A cross beam rides on two slide carriages, and one bracket at each end joins them and squares beam to travel. Zero is the top rear edge of the carriage, at its middle; y points rearward.

Carriage: 48 mm wide, four M4 threads 7.6 mm deep on a 25 mm square centred at y = -28.5. Behind it projects a nut flange, 10 mm thick: a 48 mm disc about an axis at z = -20, cut flat at z = 0.

Beam: 20 mm thick and 40 mm high, its back at y = 0, its lower side at z = 8, its long edges rounded to a 1 mm radius. Slots in its back at z = 18 and 38 hold M4 nuts, and are 5.6 mm deep. Screws are M4 × 10. A cable clip needs an M4 thread at x = -19, z = 42.

Worst load on one bracket: 210 N down, 32 N m tipping the beam forward, and a sideways blow on the foot, estimated at 2.4 kN. Make 600 a year, all alike.

Foot and upright are one piece, so there is no joint to set square. It is sawn from 6061-T6 angle and milled all over, with the sole and the heel cut in one set-up.

The heel does the squaring. It reaches 3 mm below the sole and bears on the carriage's rear face. A 36 mm wide cut splits it into two pads, one on each side of the nut flange. The same cut relieves the sole by 0.5 mm where it overhangs the flange's flat.

Both limbs are 8 mm thick and 50 mm wide. At the upright's root, 32,000 / (50 × 8² / 6) = 60 MPa. A blow can slide the beam along its slots, as only friction holds it there.

The foot is 58 mm long. The beam lies on it and covers two of its four screws, so their heads are sunk 4.4 mm, fully below the surface. In the upright the counterbores leave 5 mm under the heads, so an M4 × 10 enters the slot by 5 mm and doesn't touch its floor.

The part in build123d (millimetres):

```python
"""Gantry bracket. Foot and upright in one; y = 0 bears on the X beam and on the carriage's rear face, z = 0 lies on the carriage."""

from collections import namedtuple
from build123d import *

EDGE, CORNER_R = 0.5, 1                             # chamfers and corners of the milled pieces
Metric = namedtuple("Metric", "d pitch core clear cbore head key")
M4 = Metric(4, 0.7, 3.3, 4.5, 7.5, 7, 3)
M4_SINK = 4.4
BEAM_W = 40
BASE_SLOT_PITCH = 20
PLATE_T = 8
CARRIAGE_L = 60
TOOL_AT = 31.5
TOOL_HOLES = 25
FOOT_W, FOOT_L = 50, 58
UPRIGHT_H = 51
ROOT_R = 0.76                                       # between foot and upright
HEEL_H = 3                                          # bears on the carriage's rear face, and squares X to Y
RELIEF_W, RELIEF_IN, RELIEF_H, RELIEF_R = 36, 4, 0.5, 7.5        # clears the nut's flange
UPRIGHT_COLUMNS = 20                                # between its screws along the X beam
UPRIGHT_CLIP_HOLE = (-19, 42)
SLOT_GRIP = 5                                       # plate under the head of an M4 x 10 in a T-nut


def grid(dx, dy, x=0, y=0):
    return [(x + i * dx / 2, y + j * dy / 2) for i, j in ((-1, -1), (1, -1), (1, 1), (-1, 1))]


UPRIGHT_HOLES = grid(UPRIGHT_COLUMNS, BASE_SLOT_PITCH, y=PLATE_T + BEAM_W / 2)
FROM_EDGE = (Align.CENTER, Align.MIN)


def sunk_hole(size, sink, depth=None):
    CounterBoreHole(size.clear / 2, size.cbore / 2, sink, depth)


with BuildPart() as part:
    with BuildSketch(Plane.YZ) as side:
        Rectangle(FOOT_L, PLATE_T, align=(Align.MAX, Align.MIN))
        with Locations((0, -HEEL_H)):
            Rectangle(PLATE_T, HEEL_H + UPRIGHT_H, align=Align.MIN)
        fillet(side.vertices().sort_by_distance((0, PLATE_T, 0))[0], ROOT_R)
        chamfer(side.vertices().group_by(Axis.X)[0] + side.vertices().group_by(Axis.Y)[-1], EDGE)
    extrude(amount=FOOT_W / 2, both=True)
    with BuildSketch(), Locations((0, -FOOT_L)):
        RectangleRounded(FOOT_W, FOOT_L + PLATE_T, CORNER_R, align=FROM_EDGE)
    extrude(amount=UPRIGHT_H, both=True, mode=Mode.INTERSECT)
    with BuildSketch(Plane.XY.offset(RELIEF_H)), Locations((0, -RELIEF_IN)):
        RectangleRounded(RELIEF_W, RELIEF_W, RELIEF_R, align=FROM_EDGE)
    extrude(amount=-HEEL_H - RELIEF_H, mode=Mode.SUBTRACT)
    with Locations((0, TOOL_AT - CARRIAGE_L, PLATE_T)), GridLocations(TOOL_HOLES, TOOL_HOLES, 2, 2):
        sunk_hole(M4, M4_SINK)
    with Locations(*[Location((x, PLATE_T, z), (-90, 0, 0)) for x, z in UPRIGHT_HOLES]):
        sunk_hole(M4, PLATE_T - SLOT_GRIP)
    with Locations(Plane.XZ), Locations(UPRIGHT_CLIP_HOLE):
        Hole(M4.d / 2)

result = part.part
```
